Please design the palm side of a right prosthetic hand's casing, 500 a year. Datum: the wrist plate's rear centre; X to the fingertips, Z out of the palm, mm.

It starts at the wrist plate's front face, x 3.5, and meets the back cover at z −6. In front it meets the knuckle bar on an arc through (81.3, −46), (84, −10) and (72.2, 46). It stands on the frame's floor, z −4, where 2.2 × 9.5 tapping screws enter from below at x 44 and 64, y ±36.8, through 2.5 of metal. The motors inside reach z 12.

The thumb's root comes through between x 3.5 and 50, y −48 and 1. A rubber gaiter encloses it and is glued to this face round the opening. Folded to the side, the thumb lies along a line from (15, −28.6, 21.6) to (99, −49.4, 30) and needs 14.2 clear all round.

Objects are gripped against this face, wet or dry, from −5 to +45 °C. Stay within 95 across and z 30.

Doubly curved, thin and visible, this is a moulding. PC-ABS takes knocks in the cold and holds its shape at the seams. The wall is 1.8 mm, and everything draws along Z, so the mould needs no slides.

The form widens from 55 mm at the wrist to about 85 mm, and falls from 26 mm high at the heel to about 15 mm at the knuckles, which clears the motors. Where the folded thumb lies I scoop the surface to a 14.2 mm radius and carry the wall round behind it at 1.4 mm. The opening for the thumb's root flares outward, so it draws too.

Four 4.6 mm bosses stand on the frame, each tied to the side wall by a thin rib and cored 11 mm deep. The screws reach 7 mm into them. Eight grooves across the palm, 0.6 mm deep, and three round the thumb's root give objects an edge to hold on.

The part in CadQuery (millimetres):

```python
"""Right palm cover."""

import math
import cadquery as cq

SEAM = -6
COVER_WALL = 1.8
SEAM_GAP = 0.1
DRAFT = 0.015
PALM = ((3.5, -27.5, 27.5, -25, 26, (2.2, 2), SEAM), (12, -34, 34, -26, 26.5, (2.4, 2.3), SEAM),
        (22, -37.3, 37.3, -26.3, 25.5, (2.8, 2.6), SEAM), (48, -41.5, 41.5, -23, 20, (3.6, 2.9), SEAM),
        (70, -42.3, 42.3, -19.4, 16.2, (4.6, 3), SEAM), (96, -42.5, 42.5, -15.6, 13.8, (5.5, 3), SEAM))
COVER_EDGE = ((81.3, -46), (84, -10), (72.2, 46))  # arc on which the covers meet the knuckle bar
RIB_FIRST, RIB_PITCH, RIB_COUNT, RIB_W, RIB_DEPTH, RIB_FOOT = 6, 5.2, 8, 0.8, 0.6, 1
HEEL_CENTRE, HEEL_RADII, HEEL_SPAN = (18, -20), (33, 37.5, 42), (7, 36.5)  # grooves like those between the ribs curve round the thumb's root; from and to x
THUMB_OPENING = {2: ((0, -15.5), (12, -21, 8), (36, -22.5, 14), (52, -15, 5), (52, -6, 5), (33, 1.5, 16), (12, 1.5, 8), (0, -4.5)),
                 30: ((0, -43.5), (12, -49, 8), (38, -50.5, 14), (55, -40, 12), (55, -5, 12), (34.5, 3.5, 16), (12, 3.5, 8), (0, -2.5))}  # its outline at two heights
PALM_SCREWS = ((44, -36.8), (44, 36.8), (64, -36.8), (64, 36.8))
PALM_BOSS_D = 4.6
PALM_CORED = 11
TAPPING_D = 2.2
KEY_FLEXION, HOLLOW_R, HOLLOW_WALL = 17, 14.2, 1.4  # the palm is hollowed where thumb and gaiter lie in the key grip
HOLLOW_RIM = ((14, -20), (14, -30), (22, -31.4), (45, -32.8, 8), (51, -28, 3), (51, -20))  # inside the gaiter, clear of the index's drive
FLOOR_TOP = -4
SWING_Y = -16
SWING_Z = 16.5
SWING_RANGE = 68
THUMB_ROOT = (13, 37.5)
THUMB_OPEN = 32
THUMB_JOINT = (87, 7)
THUMB_SHELL = ((35, -11.8, 11.8, -4.2, 18.2, 2.4, 7.7), (50, -11.6, 11.6, -3.8, 17.9, 2.5, 7.7),
               (72, -10.8, 10.8, -3.2, 17.4, 2.9, 7.4), (94, -10.3, 10.3, -2.6, 16.6, 3.2, 7.1))
PLATE_T = 3.5


def outline(z, *corners):
    """A polygon at height z through (x, y), or (x, y, r) where the corner is rounded; the first is sharp."""
    path = cq.Workplane("XY", origin=(0, 0, z)).moveTo(*corners[0])
    for a, corner, b in zip(corners, corners[1:], corners[2:] + corners[:1]):
        if len(corner) > 2:
            p = cq.Vector(*corner[:2])
            u, v = (cq.Vector(*a[:2]) - p).normalized(), (cq.Vector(*b[:2]) - p).normalized()
            back = corner[2] / math.tan(u.getAngle(v) / 2)
            start, end = p + u * back, p + v * back
            path = path.lineTo(start.x, start.y).tangentArcPoint((end.x, end.y), relative=False)
        else:
            path = path.lineTo(*corner)
    return path.close()


def oblong(z, x0, x1, y0, y1):
    return outline(z, (x0, y0), (x1, y0), (x1, y1), (x0, y1))


def leaning(plan, height, lean):
    """The plan extruded upwards, shifted along X by lean per unit of height."""
    return cq.Workplane(obj=cq.Solid.extrudeLinear(plan.val(), [], cq.Vector(lean * height, 0, height)))


def section(x, y0, y1, z1, n, mid, slope):
    """The outline across X at x: y0 to y1 wide at height mid, up to z1 high. n: 2 an ellipse, 3 full, 6 nearly square. It leans in from mid by slope, the draft."""
    y, half, high = (y0 + y1) / 2, (y1 - y0) / 2, z1 - mid
    lean = min(slope * high, 0.6 * half)
    turns = [k * math.pi / 400 for k in range(401)]
    rise = [abs(math.sin(t)) ** (2 / n) if 0 < k < 400 else 0 for k, t in enumerate(turns)]
    fine = [cq.Vector(x, y + (half - lean * r) * math.copysign(abs(math.cos(t)) ** (2 / n), math.cos(t)), mid + high * r) for t, r in zip(turns, rise)]
    run = [0]
    for a, b in zip(fine, fine[1:]):
        run.append(run[-1] + (b - a).Length)
    points, i = [fine[0]], 0
    for k in range(1, 12):
        s = run[-1] * k / 12
        while run[i + 1] <= s:
            i += 1
        points.append(fine[i] + (fine[i + 1] - fine[i]) * ((s - run[i]) / (run[i + 1] - run[i])))
    points.append(fine[-1])
    ways = [cq.Vector(0, -lean, way * high).normalized() * (run[-1] / 12) for way in (1, -1)]
    arch = cq.Edge.makeSpline(points, tangents=ways, parameters=list(range(13)), scale=False)
    return cq.Wire.assembleEdges([arch, cq.Edge.makeLine(cq.Vector(x, y0, mid), cq.Vector(x, y1, mid))])


def even(rows, count=20):
    """Rows at even steps, on curves that pass through the given ones and never overshoot them: a loft through uneven sections bulges."""
    steps = [math.hypot(b[0] - a[0], max(abs(v - u) for u, v in zip(a[1:5], b[1:5]))) for a, b in zip(rows, rows[1:])]
    rates = [[(v - u) / h for u, v in zip(a, b)] for a, b, h in zip(rows, rows[1:], steps)]
    slopes = [rates[0], *([2 * p * q / (p + q) if p * q > 0 else 0 for p, q in zip(a, b)] for a, b in zip(rates, rates[1:])), rates[-1]]
    out = []
    for i in range(count):
        s, k = i * sum(steps) / (count - 1), 0
        while k < len(steps) - 1 and s > steps[k]:
            s, k = s - steps[k], k + 1
        t, h = s / steps[k], steps[k]
        out.append([(1 + 2 * t) * (1 - t) ** 2 * a + t * (1 - t) ** 2 * h * p + t * t * (3 - 2 * t) * b + t * t * (t - 1) * h * q
                    for a, b, p, q in zip(rows[k], rows[k + 1], slopes[k], slopes[k + 1])])
    return out


def palm(wall=0.0, past=1.0, draft=2.2):
    """The upper half of the palm, a smooth solid along X. With wall: the room inside, which runs past the open ends and below the seam."""
    rows = [(*r[:5], r[5][0], r[6]) for r in PALM]
    if wall:
        near = [(rows[max(k - 1, 0)], rows[min(k + 1, len(rows) - 1)]) for k in range(len(rows))]
        rows = [(r[0], *(r[i] + wall * math.hypot(1, (b[i] - a[i]) / (b[0] - a[0])) * (1 if i % 2 else -1) for i in range(1, 5)), *r[5:])
                for r, (a, b) in zip(rows, near)]
        rows[0] = (rows[0][0] - past, *rows[0][1:])
        rows[-1] = (rows[-1][0] + past, *rows[-1][1:])
    rows = even(rows)
    sections = []
    for k, (x, y0, y1, _, z1, n, mid) in enumerate(rows):
        a, b = rows[max(k - 1, 0)], rows[min(k + 1, len(rows) - 1)]
        steep = min(math.hypot(1, max(abs(b[1] - a[1]), abs(b[2] - a[2])) / (b[0] - a[0])), 4)
        sections.append(section(x, y0, y1, z1, n, mid - bool(wall), math.tan(math.radians(draft)) * steep))
    return cq.Workplane(obj=cq.Solid.makeLoft(sections))


def cover_edge(z, back, reach):
    """Plan of what lies ahead of the covers' front edge moved back by `back`, as far as x = reach."""
    a, b, c = [(x - back, y) for x, y in COVER_EDGE]
    return (cq.Workplane("XY", origin=(0, 0, z))
            .moveTo(*a).threePointArc(b, c).lineTo(reach, c[1]).lineTo(reach, a[1]).close())


def cone(x, y, d0, d1, height):
    """An upright cone on the floor at (x, y), d0 wide at its foot and d1 at its top."""
    return (cq.Workplane("YZ", origin=(x, y, FLOOR_TOP))
            .polyline([(0, 0), (d0 / 2, 0), (d1 / 2, height), (0, height)]).close()
            .revolve(360, (0, 0, 0), (0, 1, 0)))


def thumb_hollow(more=0.0):
    """The room that the thumb and its gaiter take in the key grip."""
    return (cq.Workplane(cq.Plane((0, 0, THUMB_SHELL[0][6]), (0, 0, -1), (1, 0, 0)))
            .circle(HOLLOW_R + more).extrude(THUMB_JOINT[0])
            .rotate((0, 0, 0), (1, 0, 0), 180)
            .rotate((0, 0, 0), (0, 1, 0), KEY_FLEXION - THUMB_OPEN)
            .translate((THUMB_ROOT[0], 0, THUMB_ROOT[1] - SWING_Z))
            .rotate((0, 0, 0), (1, 0, 0), SWING_RANGE)
            .translate((0, SWING_Y, SWING_Z)))


ribs = cq.Workplane("XY")
for k in range(RIB_COUNT):
    back = RIB_FIRST + k * RIB_PITCH
    rib = leaning(cover_edge(RIB_FOOT, back + RIB_W, 110), 30, -DRAFT)
    ribs = ribs.union(rib.cut(leaning(cover_edge(RIB_FOOT - 1, back, 120), 32, DRAFT)))
ribs = ribs.cut(palm(RIB_DEPTH))

heel = cq.Workplane("XY")
flare = RIB_W / 2 + 15 * DRAFT
for r in HEEL_RADII:
    heel = heel.union(
        cq.Workplane("XZ", origin=(*HEEL_CENTRE, 0))
        .polyline([(r - RIB_W / 2, 15), (r + RIB_W / 2, 15), (r + flare, 30), (r - flare, 30)]).close()
        .revolve(360, (0, 0, 0), (0, 1, 0))
    )
heel = heel.intersect(oblong(10, *HEEL_SPAN, 0, 40).extrude(25, taper=-1)).cut(palm(RIB_DEPTH))

bosses = cq.Workplane("XY")
for x, y in PALM_SCREWS:
    # a moulded boss with one degree of draft, from its free end
    bosses = bosses.union(cone(x, y, PALM_BOSS_D, PALM_BOSS_D + 25 * 0.035, 25))
    bosses = bosses.union(
        cq.Workplane("XZ", origin=(0, y, 0))
        .polyline([(x - 0.6, FLOOR_TOP), (x + 0.6, FLOOR_TOP), (x + 0.9, 16), (x - 0.9, 16)]).close()
        .extrude(-0.2 * y)
    )
bosses = bosses.intersect(palm(COVER_WALL / 2))

# the rim widens upwards by two degrees and keeps its sharp corners
rim_top = outline(6 + 12, *HOLLOW_RIM).offset2D(12 * math.tan(math.radians(2)), "intersection")
rim = cq.Solid.makeLoft([outline(6, *HOLLOW_RIM).val(), rim_top.val()], True)

cover = (
    palm()
    .cut(palm(COVER_WALL).cut(thumb_hollow(HOLLOW_WALL)))
    .union(bosses)
    .cut(thumb_hollow())
    .cut(cq.Workplane(obj=rim))
    .cut(leaning(cover_edge(SEAM - 1, SEAM_GAP, 110), 40, -DRAFT))
    .cut(leaning(oblong(SEAM - 1, 0, PLATE_T + 0.01, -40, 40), 40, DRAFT))
    .cut(ribs)
    .cut(heel)
)
opening = cq.Solid.makeLoft([outline(z, *corners).val() for z, corners in THUMB_OPENING.items()], True)
cover = cover.cut(cq.Workplane(obj=opening))
for x, y in PALM_SCREWS:
    cover = cover.cut(cone(x, y, 0.83 * TAPPING_D, 0.73 * TAPPING_D, PALM_CORED))

result = cover
```
